This part closes the rear of a servo motor and carries its rear bearing and encoder. Datum: the frame's end face, z = 0, z rearward, on the motor's axis.

- Frame: 60 mm square, bore 56, sealed. M5 heads, 8.5 across, pass at (±24.75, ±24.75).
- Four M3 through bolts, 1 kN each, radius 31, at 58° + 90°k. Heads 5.6 across and 2.4 high must lie below z = 4.5.
- Steel bearing sleeve, z −6.5 to 3: 30.45 js7 outside as far as z = −0.5, where it is pressed in; behind that 30.25, a loose pilot. It brings 78 N radially; a spring pushes rearward with 105 N at z = 3.
- Shaft: 11 across behind the bearing.
- Cover: seats at z = 4.5, bore 52, sealed; M3 screws, radius 31, at 32° + 90°k.
- Encoder base: seats at z = 4.5 in a 45 mm recess; M2 screws, radius 17.8, at 90° and 270°.
- Potting resin: reaches z = −2.7 between radii 17.8 and 25.

IP65, about 100 °C, 50,000 a year.

Seats on both sides, sealing and this volume suit a die casting in A380, with 0.5 mm stock on the turned faces.

The plate is 4.5 thick. Spigots 3.5 long, 55.97 and 51.97 across, centre it in the frame and the cover. Each has a groove 0.8 deep for a 1 mm O-ring, a 20% squeeze.

A boss of radius 17 holds the sleeve in a 30.4 JS7 seat, nominally 0.05 tight. Its floor is 1.5 thick round a 13 mm shaft hole and takes the spring. Heat uses up the loosest of these fits near 100 °C, which I accept.

Between boss and spigot a well leaves a 3 mm web. Four ribs, 4.5 wide, stiffen it and end at z = −2.2, clear of the resin. Two of them give the blind M2 threads their depth, so those holes do not open into the motor.

Notches 2.5 deep sink the bolt heads 0.1 below the cover's face.

The model, in CadQuery:

```python
"""Rear bracket."""

from math import cos, hypot, radians, sin, tan
import cadquery as cq

SIDE = 60
RELIEF, RELIEF_R, EDGE_R = 20.3, 4.6, 2  # the corner reliefs clear ISO 4762 M5 heads and their key
SCREW_R, BOLT_ANGLE, COVER_SCREW_ANGLE = 31, 58, 32  # a screw at each end of each flat
M3_CLEAR = 3.4
TAP_DRILL, POINT = {2: 1.6, 2.5: 2.05, 3: 2.5, 5: 4.2}, 140
STOCK, DRAFT, CORE_DRAFT, ROOT_R = 0.5, 1, 3, 0.6  # die castings: machining stock; draft outside and on cores; radius at a rib's root
LEAD_IN, SLIP = 0.4, 0.03
SPIGOT_L = 3.5
GLAND_FROM = 1
GLAND_W = 1.5
GLAND_DEEP = 0.8
REAR_BEARING, REAR_BEARING_AT = (12, 28, 8, 17.1), 69.5  # 6001-2RS C3, floating
SLEEVE_SEAT = 30.4
WAVE_AT = REAR_BEARING_AT + REAR_BEARING[2]
WAVE_GAP = 1.5
BRACKET_AT = 76
STATOR_BORE = 56
BRACKET_T, NOTCH_FLOOR, NOTCH_X, NOTCH_Y, NOTCH_R = 4.5, 2, 12, 22.6, 3.7
NOTCH_SIDE = 16
REAR_BOSS_R, REAR_WELL_R, REAR_WEB, REAR_RIB, REAR_RIB_H, REAR_HOLE = 17, 25.6, 1.5, 4.5, 3.7, 13
COVER_BORE, ENCODER_SEAT = 52, 45
BASE_SCREW_R = 17.8
BASE_SCREW_ANGLES = (90, 270)
BASE_THREAD = 4.5
BASE_DRILL = 5.3


def polar(r, angle):
    return r * cos(radians(angle)), r * sin(radians(angle))


def lean(height, angle=DRAFT):
    """How far a drafted wall moves over that height."""
    return height * tan(radians(angle))


def quarters(r, angle):
    return [polar(r, angle + 90 * k) for k in range(4)]


def half_section(points, rounded=(), radius=0.8):
    """A section of (r, z) points to revolve about z; the corners whose numbers are in rounded get the radius."""
    section = cq.Sketch().polygon([*points, points[0]])
    for k in rounded:
        corner = cq.selectors.NearestToPointSelector((*points[k], 0))
        section = section.reset().vertices(corner).fillet(radius)
    return section.reset()


def turned(section):
    """The section revolved about z."""
    return cq.Workplane("XZ").placeSketch(section).revolve(360, (0, 0), (0, 1))


def blind_thread(d, thread_l, drill_l):
    """Section of a tapped hole that runs from z = 0 toward -z."""
    core = TAP_DRILL[d] / 2
    return half_section([(0, 0), (d / 2, 0), (d / 2, -thread_l), (core, -thread_l), (core, -drill_l), (0, -drill_l - core / tan(radians(POINT / 2)))])


def tapped_hole(d, thread_l, drill_l):
    return turned(blind_thread(d, thread_l, drill_l))


def body_outline():
    return (
        cq.Sketch()
        .rect(SIDE, SIDE)
        .rarray(2 * SIDE, 2 * SIDE, 2, 2)
        .rect(2 * (SIDE - RELIEF), 2 * (SIDE - RELIEF), mode="s")
        .reset()
        .vertices("not(<X or >X or <Y or >Y)")
        .fillet(RELIEF_R)
        .reset()
        .vertices("<X or >X or <Y or >Y")
        .fillet(EDGE_R)
        .reset()
    )


def spigot_cut(bore, root, way):
    """What the lathe takes off round a spigot that stands on the face z = root and enters that bore."""
    r, far = (bore - SLIP) / 2, SIDE
    points = [(far, 0), (r, 0), (r, GLAND_FROM), (bore / 2 - GLAND_DEEP, GLAND_FROM), (bore / 2 - GLAND_DEEP, GLAND_FROM + GLAND_W),
              (r, GLAND_FROM + GLAND_W), (r, SPIGOT_L - LEAD_IN), (r - LEAD_IN, SPIGOT_L), (r - 4, SPIGOT_L), (r - 4, SPIGOT_L + 1), (far, SPIGOT_L + 1)]
    return turned(half_section([(x, root + way * z) for x, z in points]))


def base_screws():
    return [polar(BASE_SCREW_R, angle) for angle in BASE_SCREW_ANGLES]


def at_rib_root(edge):
    """Whether the edge is one where a rib meets the web or the walls of the well."""
    centre, box = edge.Center(), edge.BoundingBox()
    rib_end = REAR_WEB - REAR_RIB_H
    off_axis = min(abs(centre.x), abs(centre.y))
    in_well = REAR_BOSS_R < hypot(centre.x, centre.y) < REAR_WELL_R and box.zmin > rib_end - 0.1 and box.zmax < REAR_WEB + 0.1
    on_rib = off_axis < REAR_RIB / 2 + 0.1
    free_edge = centre.z < rib_end + 0.1 and off_axis > REAR_RIB / 4
    return in_well and on_rib and not free_edge


def bracket_casting():
    boss_end, floor, back = REAR_BEARING_AT - BRACKET_AT - STOCK, WAVE_AT + WAVE_GAP - BRACKET_AT - STOCK, BRACKET_T + STOCK
    spigot, ring, seat, bore = STATOR_BORE / 2 + STOCK, COVER_BORE / 2 + STOCK, ENCODER_SEAT / 2 - STOCK, SLEEVE_SEAT / 2 - STOCK
    spigot_end, ring_end, hole = -SPIGOT_L - STOCK, back + SPIGOT_L, REAR_HOLE / 2 - STOCK
    casting = cq.Workplane("XY", origin=(0, 0, -STOCK)).placeSketch(body_outline()).extrude(back + STOCK, taper=DRAFT)
    # notches for the heads of the through bolts
    x, y = NOTCH_X + NOTCH_SIDE / 2, NOTCH_Y + NOTCH_SIDE / 2
    notches = (
        cq.Sketch()
        .push([(x, y), (-y, x), (-x, -y), (y, -x)])
        .rect(NOTCH_SIDE, NOTCH_SIDE)
        .reset()
        .vertices()
        .fillet(NOTCH_R)
        .reset()
    )
    casting = casting.cut(cq.Workplane("XY", origin=(0, 0, NOTCH_FLOOR)).placeSketch(notches).extrude(BRACKET_T, taper=-CORE_DRAFT))
    # spigot and bearing boss in front; the cover's spigot behind
    casting = casting.union(turned(half_section(
        [(0, boss_end), (REAR_BOSS_R + 2, boss_end), (REAR_BOSS_R + 2, spigot_end), (spigot, spigot_end), (spigot + 0.1, -STOCK),
         (ring - 0.3, -STOCK), (ring - 0.3, back), (ring - 0.1, back), (ring - 0.2, ring_end), (seat + 0.1, ring_end), (seat - 0.1, back), (0, back)], (10,))))
    slope = lean(REAR_WEB - boss_end, CORE_DRAFT)
    casting = casting.cut(turned(half_section(
        [(REAR_BOSS_R, boss_end), (REAR_BOSS_R + slope, REAR_WEB), (REAR_WELL_R - slope, REAR_WEB), (REAR_WELL_R, boss_end)], (1, 2), 1)))
    # four ribs; two of them take the encoder's screws
    rib_l, rib_h = REAR_WELL_R - REAR_BOSS_R + 1, REAR_RIB_H + 1
    narrower = 2 * lean(rib_h, CORE_DRAFT)
    rib = (
        cq.Workplane("XY", origin=((REAR_BOSS_R + REAR_WELL_R) / 2, 0, REAR_WEB + 1))
        .rect(rib_l, REAR_RIB)
        .workplane(offset=-rib_h)
        .rect(rib_l - narrower, REAR_RIB - narrower)
        .loft(ruled=True)
    )
    for angle in (0, 90, 180, 270):
        casting = casting.union(rib.rotate((0, 0, 0), (0, 0, 1), angle))
    casting = casting.edges().filter(at_rib_root).fillet(ROOT_R)
    # cored bearing pocket and shaft hole
    return casting.cut(turned(half_section(
        [(0, boss_end), (bore + 0.2, boss_end), (bore - 0.3, floor), (hole - 0.1, floor), (hole + 0.1, back), (0, back)], (2,))))


seat, hole, nest = SLEEVE_SEAT / 2, REAR_HOLE / 2, ENCODER_SEAT / 2
boss_end, floor, ring_end = REAR_BEARING_AT - BRACKET_AT, WAVE_AT + WAVE_GAP - BRACKET_AT, BRACKET_T + SPIGOT_L
bracket = bracket_casting().cut(spigot_cut(STATOR_BORE, 0, -1)).cut(spigot_cut(COVER_BORE, BRACKET_T, 1))
# the sleeve's seat, shaft hole and the encoder's seat
bracket = bracket.cut(turned(half_section(
    [(0, boss_end - 1), (REAR_WELL_R, boss_end - 1), (REAR_WELL_R, boss_end), (seat + LEAD_IN, boss_end), (seat, boss_end + LEAD_IN), (seat, floor),
     (hole, floor), (hole, BRACKET_T), (nest, BRACKET_T), (nest, ring_end - LEAD_IN), (nest + LEAD_IN, ring_end), (nest + LEAD_IN, ring_end + 1), (0, ring_end + 1)])))
bracket = (
    bracket.copyWorkplane(cq.Workplane("XY", origin=(0, 0, ring_end)))
    .pushPoints(quarters(SCREW_R, BOLT_ANGLE))
    .hole(M3_CLEAR)
    .pushPoints(quarters(SCREW_R, COVER_SCREW_ANGLE))
    .hole(3)
)
for x, y in base_screws():
    bracket = bracket.cut(tapped_hole(2, BASE_THREAD, BASE_DRILL).translate((x, y, BRACKET_T)))

result = bracket
```
